Inside a robot's head, one piece has to join the head's floor to the tilt axis and carry the processor board. All places are from the axis's middle. Posts on the floor end 7 mm up, at 10 mm to each side and 25 mm forward, and at 19 mm to each side and 27.5 mm back. The fixed neck, an oblong 22.6 mm wide, reaches from 19 mm before to 24 mm behind the axis and 6 mm above it; the head tilts 10° down and 20° up round it. On the left, the servo's lugs face inward at 20 mm, with holes 19.2 mm forward and 8.6 mm back. On the right, two flanged bushes of 6 mm outside diameter need a seat from 12 to 16 mm. The board lies 16 mm up, with holes 20.5 mm to each side, 13 mm forward and 19 mm back. Lifting the robot by its head gives 30 N, and the servo stalls at 0.3 N m. We need 5,000 yearly.

When the head looks 20° up, the neck's rear end rises to 24 sin 20° + 6 cos 20° = 13.8 mm, well above the floor posts. So the bracket is a frame round the neck: a plate 2 mm thick, 48 × 61 mm, with an opening 24 mm wide that reaches further back than forward. The board stands on bosses 7 mm high and clears the neck by 2 mm.

Two posts hang down on the left for the servo's lugs. At stall they see 0.3 N m / 27.8 mm = 11 N each. On the right hangs a cheek 4 mm thick and 14 mm wide, with a reamed 6 mm hole for both bushes. Servo and pivot thus share the lifting load.

PA6-GF30 keeps the two sides in line under that load and holds screw threads well. The mould parts under the plate; one slide cores the servo's screw holes and another the bush seat. Four screws fix the plate to the floor posts.

The model, in FreeCAD:

```python
"""Tilt bracket."""

import math
import FreeCAD as App
import Part
from FreeCAD import Vector

DRAFT, DEEP_DRAFT = 1, 0.6
BOSS_D, PILOT_D, CLEAR_D = 4.2, 1.6, 2.3  # for 2 mm thread-forming screws
BUSH_D = 6
BUSH_FLANGE_T = 0.5
SHORT_PIN = (4, 4)
END_PLAY = 0.1
HUB_GAP = 2 * END_PLAY + BUSH_FLANGE_T
NECK_W = 22.6
NECK_L = 43
NECK_Y = 2.5
MICRO_TOP = 13.8
MICRO_EAR_T = 2.5
MICRO_HOLES = (-19.2, 8.6)
SPLINE_GRIP = 2.6
TILT_SERVO_X = NECK_W / 2 - SPLINE_GRIP + MICRO_TOP
BRACKET_Z, BRACKET = (7, 9), [(-13, -29), (13, -29), (24, -22), (24, 32), (-24, 32), (-24, -22)]
BRACKET_SCREWS = [(-10, -25), (10, -25), (-19, 27.5), (19, 27.5)]
BRAIN_Z = 16
BRAIN_SCREWS = [(x, y) for y in (-13, 19) for x in (-20.5, 20.5)]


def rounded(points, r, z, inset=0):
    """An anticlockwise polygon with rounded corners, whose sides have moved inward."""
    arcs = []
    for a, b, c in zip([points[-1], *points], points, [*points[1:], points[0]]):
        n, m = (Vector(p[1] - q[1], q[0] - p[0], 0).normalize() for p, q in ((a, b), (b, c)))
        centre = Vector(b[0], b[1], z) + (n + m) * (r / (1 + n.dot(m)))
        middle = (n + m).normalize()
        arcs.append(Part.Arc(centre - n * (r - inset), centre - middle * (r - inset), centre - m * (r - inset)))
    edges = []
    for arc, following in zip(arcs, [*arcs[1:], arcs[0]]):
        edges.append(arc.toShape())
        edges.append(Part.LineSegment(arc.EndPoint, following.StartPoint).toShape())
    return Part.Wire(edges)


def span(u, v):
    return [(u[0], v[0]), (u[1], v[0]), (u[1], v[1]), (u[0], v[1])]


def pad(points, r, start, end, draft=DRAFT):
    """A rounded block from one level to another; it narrows by the draft on its way."""
    inset = abs(end - start) * math.tan(math.radians(draft))
    return Part.makeLoft([rounded(points, r, start), rounded(points, r, end, inset)], True, True)


def cones(d, centres, start, end, draft):
    """Round pins from one level to another; they narrow by the draft on their way."""
    height = abs(end - start)
    tip = d / 2 - height * math.tan(math.radians(draft))
    direction = Vector(0, 0, math.copysign(1, end - start))
    return [Part.makeCone(d / 2, tip, height, Vector(x, y, start), direction) for x, y in centres]


def pilots(d, centres, mouth, floor):
    """Cored holes for thread-forming screws."""
    return cones(d + 0.08, centres, mouth, floor, DEEP_DRAFT)


def neck_opening(gap, travel, start, end):
    """The neck's outline with a gap around it, lengthened by its travel along y."""
    r = NECK_W / 2 + gap
    y0 = NECK_Y - (NECK_L - NECK_W) / 2
    y1 = NECK_Y + (NECK_L - NECK_W) / 2 + travel
    wire = Part.Wire([
        Part.LineSegment(Vector(r, y0, start), Vector(r, y1, start)).toShape(),
        Part.Arc(Vector(r, y1, start), Vector(0, y1 + r, start), Vector(-r, y1, start)).toShape(),
        Part.LineSegment(Vector(-r, y1, start), Vector(-r, y0, start)).toShape(),
        Part.Arc(Vector(-r, y0, start), Vector(0, y0 - r, start), Vector(r, y0, start)).toShape(),
    ])
    return Part.Face(wire).extrude(Vector(0, 0, end - start))


BRACKET_WALL_X = NECK_W / 2 + HUB_GAP

(under, top), ear = BRACKET_Z, TILT_SERVO_X - MICRO_EAR_T
bracket = pad(BRACKET, 3, under, top)
bracket = bracket.cut(neck_opening(0.7, 3, under, top))
bracket = bracket.cut([Part.makeCylinder(CLEAR_D / 2, top - under, Vector(x, y, under)) for x, y in BRACKET_SCREWS])

# Posts of the tilt servo
posts = [pad(span((ear - 6.1, ear + 0.03), (y - 2.2, y + 2.2)), 0.5, under, -3.2, DEEP_DRAFT) for y in MICRO_HOLES]
bracket = bracket.fuse(posts).removeSplitter()
bracket = bracket.cut([Part.makeCylinder(PILOT_D / 2, 8, Vector(ear - 7, y, 0), Vector(1, 0, 0)) for y in MICRO_HOLES])

# Cheek with the two bushes
cheek = pad(span((-BRACKET_WALL_X - SHORT_PIN[1] - 0.05, -BRACKET_WALL_X + 0.05), (-7, 7)), 0.5, under, -5.5, DEEP_DRAFT)
bracket = bracket.fuse(cheek).removeSplitter()
bracket = bracket.cut(Part.makeCylinder(BUSH_D / 2, SHORT_PIN[1] + 2, Vector(-BRACKET_WALL_X - SHORT_PIN[1] - 1, 0, 0), Vector(1, 0, 0)))

bracket = bracket.fuse(cones(BOSS_D + 0.3, BRAIN_SCREWS, top, BRAIN_Z, DRAFT)).removeSplitter()
bracket = bracket.cut(pilots(PILOT_D, BRAIN_SCREWS, BRAIN_Z, top))

result = bracket
Part.show(result)
```
